Four lifting screws in a robot are timed by one large ring gear. This part carries the gear's bearing on the lift's base, while a camera looks down through the middle. Datum: the base's top face, z up.
- Base: a bore of 124 mm, and six M5 threads on a 138 circle.
- Bearing: 150 x 176 x 13, thin section, lower face at z 9. Its inner ring is 159 across outside and stands still; the outer ring turns with the gear.
- A flat steel ring, 158 across, lies on top. The same six screws must clamp the bearing through it.
- A round window, 112 across, is changed from below through this part.
- Tooth force: about 300 N, 1 kN at the drive's peak, between z 9 and 25.
- Quantity: 300 a year.

Everything here is round and on one axis, so the hub is turned from aluminium tube, which already has most of the hole. With 1 kN at the teeth, strength isn't the question; position is.

A pilot of 123.9, 5 long, centres it in the base. Above that, a shoulder 158 across and 9 high sets the bearing's height. It is smaller than the inner ring's 159, so it can't touch the turning ring.

The bearing's seat is 12.8 long for a bearing of 13. The steel ring therefore meets the bearing before it meets the hub, and the screws really clamp it. The six 5.5 mm holes run right through hub and seat, so one set of screws holds the whole stack.

The bore of 114 lets the window pass with 1 mm all round. It still leaves 5 mm of wall at the pilot.

CAD program (FreeCAD, mm):

```python
"""Gear hub."""

import math
import FreeCAD as App
import Part
from FreeCAD import Vector

CLEARANCE, BASE_T = 25, 6
FLOOR = CLEARANCE + BASE_T
GEAR_W = 16
GEAR_HUB = (34, 4)
LIFT_BASE_T = 25
LIFT_TOP = FLOOR + LIFT_BASE_T
GEAR_Z = LIFT_TOP + 5
GEAR_TOP = GEAR_Z + GEAR_HUB[1] + GEAR_W
CENTRE_BEARING = (150, 176, 13)
CENTRE_PILOT_L = 5
CENTRE_PILOT_PLAY = 0.1
CENTRE_HUB_BORE = 114
CENTRE_HUB_PILOT = 124
CENTRE_HUB_D = 158
CENTRE_HUB_PCD = 138
CENTRE_Z = GEAR_TOP - GEAR_W
CLEAR = {3: 3.4, 4: 4.5, 5: 5.5, 6: 6.6, 8: 9, 10: 11}
LEAD_IN = 0.5


def sin(degrees):
    return math.sin(math.radians(degrees))


def cos(degrees):
    return math.cos(math.radians(degrees))


def polar(r, degrees):
    return (r * cos(degrees), r * sin(degrees))


def ring_of(diameter, count, start=0):
    return [polar(diameter / 2, start + 360 * k / count) for k in range(count)]


def rod(d, z0, z1, x=0, y=0):
    """A cylinder along z, centred on (x, y)."""
    return Part.makeCylinder(d / 2, z1 - z0, Vector(x, y, z0))


def rims(part, *circles):
    """The round edges of a part with the given (diameter, z)."""
    edges = [e for e in part.Edges if isinstance(e.Curve, Part.Circle)]
    return [e for e in edges if any(abs(2 * e.Curve.Radius - d) < 0.005 and abs(e.Curve.Center.z - z) < 0.005 for d, z in circles)]


CENTRE_HUB_XY = ring_of(CENTRE_HUB_PCD, 6)
CENTRE_SHOULDER = CENTRE_Z - LIFT_TOP
CENTRE_HUB_H = CENTRE_SHOULDER + CENTRE_BEARING[2] - 0.2  # a little low, so that the clamp ring bears on the bearing

pilot = CENTRE_HUB_PILOT - CENTRE_PILOT_PLAY
hub = rod(pilot, -CENTRE_PILOT_L, 0).multiFuse([
    rod(CENTRE_HUB_D, 0, CENTRE_SHOULDER),
    rod(CENTRE_BEARING[0], CENTRE_SHOULDER, CENTRE_HUB_H),
]).removeSplitter()
hub = hub.cut(rod(CENTRE_HUB_BORE, -CENTRE_PILOT_L - 1, CENTRE_HUB_H + 1))
hub = hub.makeChamfer(LEAD_IN, rims(hub, (pilot, -CENTRE_PILOT_L), (CENTRE_BEARING[0], CENTRE_HUB_H)))
hub = hub.cut([rod(CLEAR[5], -1, CENTRE_HUB_H + 1, x, y) for x, y in CENTRE_HUB_XY])

result = hub
Part.show(result)
```
